Design the rotating housing of a water swivel, 300 a year, which lets a hose pole follow a washing robot's turns at up to 6 bar. Heights are in mm from the lower face of the lower bearing: bearings of 25 x 37 x 7 and 15 x 32 x 9 start at 0 and 17.5 with a 31.4 collar of the fixed spindle between them, the spindle's 11.1 nose ends at 35.5 with an 8 x 2 O-ring at 32.5, and the post below begins at -12. The pole is a 17.46 tube with a G3/8 thread, level, and its hose bends the joint with 30 N m; an M8 x 0.75 index plunger must reach the collar at 12.25, clear of the pole. There is 90 of height above the datum, and a leaking seal must not flood the bearings.

Thirty newton metres over bearings 18.5 mm apart is 1.6 kN on each, so their seats must be true to one another and to the seal. Both seats and the 11.5 mm seal bore are turned in one chucking. C360 brass cuts fast, resists water and does not gall on a steel pipe thread.

The round part is 44 mm across, which leaves 3.5 mm round the larger bearing. A groove at its mouth takes a circlip that holds the body on. Between O-ring and upper bearing lies a chamber with a 4 mm weep hole, so a leak runs out and shows.

Above that the body is milled to a tongue 22 wide. The pole enters it through a plain socket 9.5 mm deep, with the thread behind, so the tube and not its thread takes the bending. The plunger's seat is 135 degrees round from the pole.

The model, in CadQuery:

```python
"""Swivel body. Turns on the spindle; the pole's socket with its G3/8 thread, and the weep hole, face +x.
z = 0 is the body's mouth, 3 below the lower face of the lower bearing, so heights here are 3 more than in the brief."""

from math import cos, radians, sin, tan
import cadquery as cq

G38 = (16.662, 1.337)
G38_CORE = 15.5
M8_FINE = (8, 0.75)
BEARING = {"6800": (10, 19, 5), "6901": (12, 24, 6), "6001": (12, 28, 8), "6002": (15, 32, 9), "6805": (25, 37, 7)}
LEAD_IN = 0.5
POINT = tan(radians(20))
POST_WAY = 7
BODY_D = 44
BODY_H = 37
TONGUE_W = 22
TONGUE_H = 62
TONGUE_R = 5
TONGUE_BACK = 11
PORT_H = 49
PORT_FACE = 20.5
PORT_TAP = 20.5
PORT_DRILL = 24
WEEP_H = 31
WEEP_D = 4
BODY_EDGE, PORT_SPOT = 0.8, 19
STACK = 3
STACK_GAP = 10.5
LOWER, UPPER, CIRCLIP = BEARING["6805"], BEARING["6002"], (39, 1.6, 1.5)  # DIN 472 37: groove, its width, thickness
COLLAR_H = STACK + LOWER[2]
STACK_TOP, CHAMBER_D, CHAMBER_TOP = COLLAR_H + STACK_GAP + UPPER[2], 27, 33.5
SEAL_BORE = 11.5
SEAL_TOP = 39.3
LOCK_TURN = 135
LOCK_FACE = 21
LOCK_SPOT = 12
LOCK_H = COLLAR_H + STACK_GAP / 2
POLE_D = 17.462
POLE_SOCKET = 9.5
BODY_BORE = [
    (0, 0),
    (LOWER[1] / 2 + 0.4, 0),
    (LOWER[1] / 2, 0.4),
    (LOWER[1] / 2, STACK - 0.05 - CIRCLIP[1]),
    (CIRCLIP[0] / 2, STACK - 0.05 - CIRCLIP[1]),
    (CIRCLIP[0] / 2, STACK - 0.05),
    (LOWER[1] / 2, STACK - 0.05),
    (LOWER[1] / 2, COLLAR_H + 0.3),
    (UPPER[1] / 2 + LEAD_IN, COLLAR_H + 0.3),
    (UPPER[1] / 2, COLLAR_H + 0.3 + LEAD_IN),
    (UPPER[1] / 2, STACK_TOP),
    (CHAMBER_D / 2, STACK_TOP),
    (CHAMBER_D / 2, CHAMBER_TOP),
    (SEAL_BORE / 2 + 0.8, CHAMBER_TOP),
    (SEAL_BORE / 2, CHAMBER_TOP + 0.8),
    (SEAL_BORE / 2, SEAL_TOP),
    (0, SEAL_TOP),
]


def polar(r, angle):
    return r * cos(radians(angle)), r * sin(radians(angle))


def radial(angle, r, z):
    """A plane that looks outward from the z axis."""
    return cq.Plane(origin=(*polar(r, angle), z), xDir=(0, 0, 1), normal=(*polar(1, angle), 0))


tongue = (
    cq.Workplane("XY")
    .box(BODY_D, TONGUE_W, TONGUE_H, centered=(False, True, False))
    .translate((-TONGUE_BACK, 0, 0))
    .edges("|X and >Z")
    .fillet(TONGUE_R)
    .union(cq.Workplane("XY").box(BODY_D + 2, BODY_D + 2, BODY_H, centered=(True, True, False)))
)
body = (
    cq.Workplane("XY")
    .circle(BODY_D / 2)
    .extrude(TONGUE_H)
    .faces("<Z")
    .edges()
    .chamfer(BODY_EDGE)
    .intersect(tongue)
)

body = body.cut(cq.Workplane("XZ").polyline(BODY_BORE).close().revolve(360, (0, 0), (0, 1)))

post_way_end = PORT_H - POST_WAY / 2
post_way = (
    cq.Workplane("XZ")
    .polyline([(0, 0), (POST_WAY / 2, 0), (POST_WAY / 2, post_way_end), (0, post_way_end + POST_WAY / 2 * POINT)])
    .close()
    .revolve(360, (0, 0), (0, 1))
)
body = body.cut(post_way)

for d, depth in ((PORT_SPOT, 3), (POLE_D, -POLE_SOCKET), (G38[0], -PORT_TAP)):
    body = body.cut(cq.Workplane("YZ", origin=(PORT_FACE, 0, PORT_H)).circle(d / 2).extrude(depth))

drill_end = PORT_FACE - PORT_DRILL
port_drill = (
    cq.Workplane("XZ")
    .polyline([
        (PORT_FACE, PORT_H),
        (PORT_FACE, PORT_H + G38_CORE / 2),
        (drill_end, PORT_H + G38_CORE / 2),
        (drill_end - G38_CORE / 2 * POINT, PORT_H),
    ])
    .close()
    .revolve(360, (0, PORT_H), (1, PORT_H))
)
body = body.cut(port_drill)

body = body.cut(cq.Workplane("YZ", origin=(0, 0, WEEP_H)).circle(WEEP_D / 2).extrude(BODY_D))

for d, depth in ((LOCK_SPOT, 3), (M8_FINE[0], -LOCK_FACE / 2)):
    body = body.cut(cq.Workplane(radial(LOCK_TURN, LOCK_FACE, LOCK_H)).circle(d / 2).extrude(depth))

result = body
```
